Carries the magnets of a servo motor that drives heavy loads, and supplies most of the rotor's inertia. Positions run rearward from the locating collar on the motor shaft.

- Shaft: 28.05 mm seat from 0 to 36, with a 32 mm collar ahead of it.
- Eight magnets, 3 mm thick at the middle and 31 mm long, bonded on a 36 mm radius, centred on the stator stack from 0 to 30.
- The finished rotor slides through the 79.6 mm stator bore.
- Fixed parts ahead at -6 and behind at 51.5.
- Inertia of this part: at least 10 kg cm².
- 6 N m peak, 3,000 rpm; the rotor is balanced by adding putty, which must not fly off.
- 3,000 a year.

Inertia grows with the fourth power of diameter, so the metal belongs at the rim. The core carries the magnets on 72 mm, then steps up to 78 mm behind them for 19.5 mm. That ring adds about 4.5 kg cm² and brings the part to 11.2. Without it the core would reach under 7. Its front face also stops the magnets endways.

Solid C45 conducts the flux and gives the mass. The part is round throughout, so it is turned from a sawn slug, with magnet seat and bore cut in one chucking to run true.

The 28 mm bore grips the shaft with 0.05 mm of interference, far more than 6 N m needs. Both ends are recessed to 56 mm, 4 mm deep in front and 14 mm behind. Putty placed there is held by the rim as the rotor spins. The core is 54 mm long and clears the fixed parts by 2 mm in front and 1.5 mm behind.

The model, in CadQuery:

```python
"""Rotor core. z = 0 at its front end, 4 mm ahead of the collar face that locates it; +Z runs rearward.
STACK_AT, CORE_AT and MAGNET_AT are measured from the motor's mounting face, 31 mm ahead of that collar face."""

import cadquery as cq

LEAD = 0.5                      # lead-in chamfer
ROOT = -0.5                     # radius at the root of a turned shoulder
STACK_AT, LAMINATIONS, LAMINATION_T = 31, 60, 0.5
STACK_L = LAMINATIONS * LAMINATION_T
MAGNET_T = 3
MAGNET_L = 31
CORE_AT = 27
CORE_L = 54
CORE_D = 72
CORE_BORE = 28
CORE_SEAT_FROM = 4
CORE_SEAT_TO = 40
PUTTY_D = 56        # the recess in each end of the core takes balancing putty
ROTOR_D = CORE_D + 2 * MAGNET_T
MAGNET_AT = STACK_AT + (STACK_L - MAGNET_L) / 2
MAGNET_STOP = MAGNET_AT + MAGNET_L - CORE_AT
CORE_OUTSIDE = [(CORE_D, 0, LEAD), (CORE_D, MAGNET_STOP, ROOT), (ROTOR_D, MAGNET_STOP, 0.3), (ROTOR_D, CORE_L, LEAD)]      # the thick end is the inertia ring
CORE_INSIDE = [(PUTTY_D, CORE_L, LEAD), (PUTTY_D, CORE_SEAT_TO, -2), (CORE_BORE, CORE_SEAT_TO, LEAD),
               (CORE_BORE, CORE_SEAT_FROM, 1), (PUTTY_D, CORE_SEAT_FROM, -1), (PUTTY_D, 0, LEAD)]


def turned(points):
    """A turned solid from (diameter, z, size) corners; a positive size is a chamfer, a negative one a radius."""
    body = (
        cq.Workplane("XZ")
        .polyline([(d / 2, z) for d, z, _ in points])
        .close()
        .revolve(360, (0, 0, 0), (0, 1, 0))
    )
    for d, z, size in points:
        corner = body.edges("%CIRCLE").filter(
            lambda e: abs(e.radius() - d / 2) < 1e-3 and abs(e.Center().z - z) < 1e-3
        )
        body = corner.chamfer(size) if size > 0 else corner.fillet(-size)
    return body


result = turned(CORE_OUTSIDE + CORE_INSIDE)
```
